A catheter handle turns in two gear rings that lie in open cradles on a sterile tray. This part closes a cradle from above, and staff must be able to pull it off with gloved fingers in an emergency. All sizes are from the ring's axis.

- The cradle is 19.2 mm long; its top face lies 6 mm above the axis.
- The ring has journals of 15 mm radius, a shoulder 10 mm wide, and teeth out to 26 mm.
- The cradle's sides offer guide faces 29.5 mm out, and under each a ledge 11 mm below the axis. The ways to them are 14.5 mm wide.
- The pinion below pushes the ring up with at most 26 N. The cradle takes the end thrust.
- The cap fits each of the robot's four cradles; the rings float up to 0.5 mm lengthways.
- It is gas-sterilised and used once: 160 a year with new robots, and four more for each procedure.

Gloved hands and an emergency rule out screws, so the cap snaps on. A catch on each side, 14 mm wide and 2.4 mm thick, runs down to a barb that reaches 0.7 mm under the ledge. From the cap's body to the barb is 17 mm, so snapping strains the root by 1.5 x 2.4 x 0.7 / 17² = 0.9%, which PA12 bears easily. Below the barb each catch ends in a lip that a finger can pull outward.

The top is an arch of 29.5 mm radius. It runs on the journals with 0.25 mm of play and is hollowed to 27 mm over the teeth, leaving a 2.5 mm wall. That hollow is 11 mm long, enough for the ring that floats most, so one cap fits all four places and leaves the thrust to the cradle.

Sintering makes arch and catches in one piece without a mould.

CAD program (CadQuery, mm):

```python
"""Ring cap. Snaps onto a cradle, and comes off when the lip of a catch is pulled outward."""

import cadquery as cq

MODULE = 1
RING_TEETH = 50
RING_JOURNAL = 15
RING_SHOULDER = (19, 5)
CRADLE_HALF, CRADLE_Y, CRADLE_TOP, CRADLE_PLAY, RUNNING = 9.6, 29.5, 6, (0.5, 0.2), 0.25  # the knob's ring floats, and the roll ring takes the thrust
CHAMBER_R = MODULE * (RING_TEETH / 2 + 2)
CATCH_HALF, CATCH_T, CATCH_Z, CATCH_BARB = 7, 2.4, -11, 0.7

face, barb, hook = CRADLE_Y + RUNNING, CRADLE_Y - CATCH_BARB, CATCH_Z - 0.15
back, end = face + CATCH_T, hook - 4

arch = cq.Workplane("YZ").circle(CRADLE_Y).extrude(CRADLE_HALF, both=True)
below = cq.Workplane("XY", origin=(0, 0, CRADLE_TOP)).box(
    4 * CRADLE_HALF, 2 * back, 2 * back, centered=(True, True, False)
).translate((0, 0, -2 * back))
shoulders = (
    cq.Workplane("XY", origin=(0, 0, CRADLE_TOP))
    .box(2 * CRADLE_HALF, 2 * back, 5, centered=(True, True, False))
    .edges("|X and >Z")
    .fillet(3)
)
bore = cq.Workplane("YZ").circle(RING_JOURNAL + RUNNING).extrude(CRADLE_HALF, both=True)
chamber = cq.Workplane("YZ").circle(CHAMBER_R).extrude(RING_SHOULDER[1] + CRADLE_PLAY[0], both=True)

catch = (
    cq.Workplane("YZ")
    .polyline([
        (face, CRADLE_TOP),
        (face, hook),
        (barb, hook),
        (barb, hook - 0.6),
        (face + 0.5, end),
        (back + 3, end),
        (back + 3, end + 1.5),
        (back, end + 3),
        (back, CRADLE_TOP),
    ])
    .close()
    .extrude(CATCH_HALF, both=True)
)

result = (
    arch.cut(below)
    .union(shoulders)
    .cut(bore)
    .cut(chamber)
    .union(catch)
    .union(catch.mirror("XZ"))
)
```
